This is the lid of the robot's chassis box and the floor for everything on top. The box is 209 × 258 outside, with a 19 mm flange along each long side. Datum: its middle; x to the left, y to the rear.

Fixings and openings:
- flange threads M4, for flush heads: x ±95, y −77, 0, 77
- hoop rails, 20 × 115, M4: x ±51, y −76.5 and −28.5
- camera bracket, M3: (−10, −65), (10, −65), (10, −29)
- battery dock, M3: x ±17, y 6 and 108
- cable grommet, neck 19: (−14, 58)
- two M16 glands: x ±51, y 65

One rail can take 195 N downward when the robot rolls over; the payload is 2.3 kg. Water drips from above and must not run into the box. Tyres and handle leave 225 × 280. We build 100 a year.

ABS sheet, 5 thick, is cut on a CNC router, since a laser would melt its edges and give off hydrogen cyanide; the router also drills and countersinks the six flange holes, in the same clamping. It weighs about 290 g. A 2.5 aluminium sheet would weigh 370 g, and a countersink for M4 would go almost through it.

Here the 9 mm countersink is 2.25 deep and leaves 2.75 of sheet under the head.

The deck spans 171 between the flanges. A rail load of 195 N at x = 51 bends it with 195 × 34.5 × 136.5 / 171 = 5,370 N mm. Over the rail's length, less its two screw holes, that gives 5,370 / (106 × 5² / 6) = 12 MPa, well within ABS.

At 212 × 260 the deck overhangs the box by 1.5 at the sides and 1 at the ends, so drips fall off outside the walls. The corners are R2. M3 holes are 3.4, M4 holes 4.5 and gland holes 16.2.

The part in CadQuery (millimetres):

```python
"""Deck. The lid, of ABS sheet, which overhangs the box all round and sheds drips; its pebbled face is drawn smooth."""

import cadquery as cq

SIDES = (1, -1)
CLEAR = {3: 3.4, 4: 4.5, 6: 6.6}  # clearance holes
DECK_T = 5
DECK_W = 212
DECK_L = 260
DECK_CORNER = 2
DECK_SCREW_X, DECK_SCREW_YS, DECK_SINK = 95, (-77, 0, 77), 9
DECK_SCREWS = [(s * DECK_SCREW_X, y) for s in SIDES for y in DECK_SCREW_YS]
GROMMET_AT = (-14, 58)
GROMMET_HOLE = 19
HOOP_X = 51
HOOP_Y = -52.5
RAIL_SCREW_Y = 24
TILT_Y = -47
BOLT_X, BOLT_Y = 10, 18
BRACKET_SCREWS = [(-BOLT_X, -BOLT_Y), (BOLT_X, -BOLT_Y), (BOLT_X, BOLT_Y)]
DOCK_SCREWS = [(s * 17, y) for s in SIDES for y in (6, 108)]
ANTENNA_X = 51
ANTENNA_Y = 65
GLAND_HOLE = 16.2
RAIL_SCREWS = [(s * HOOP_X, HOOP_Y + e * RAIL_SCREW_Y) for s in SIDES for e in SIDES]
DECK_BOLTS = [(x, y + TILT_Y) for x, y in BRACKET_SCREWS] + DOCK_SCREWS
GLANDS = [(s * ANTENNA_X, ANTENNA_Y) for s in SIDES]

deck = (
    cq.Workplane("XY")
    .rect(DECK_W, DECK_L)
    .extrude(DECK_T)
    .edges("|Z")
    .fillet(DECK_CORNER)
    .faces(">Z")
    .workplane(origin=(0, 0, DECK_T))
    .pushPoints(RAIL_SCREWS)
    .hole(CLEAR[4])
    .pushPoints(DECK_BOLTS)
    .hole(CLEAR[3])
    .pushPoints([GROMMET_AT])
    .hole(GROMMET_HOLE)
    .pushPoints(GLANDS)
    .hole(GLAND_HOLE)
    .pushPoints(DECK_SCREWS)
    .cskHole(CLEAR[4], DECK_SINK, 90)
)

result = deck
```
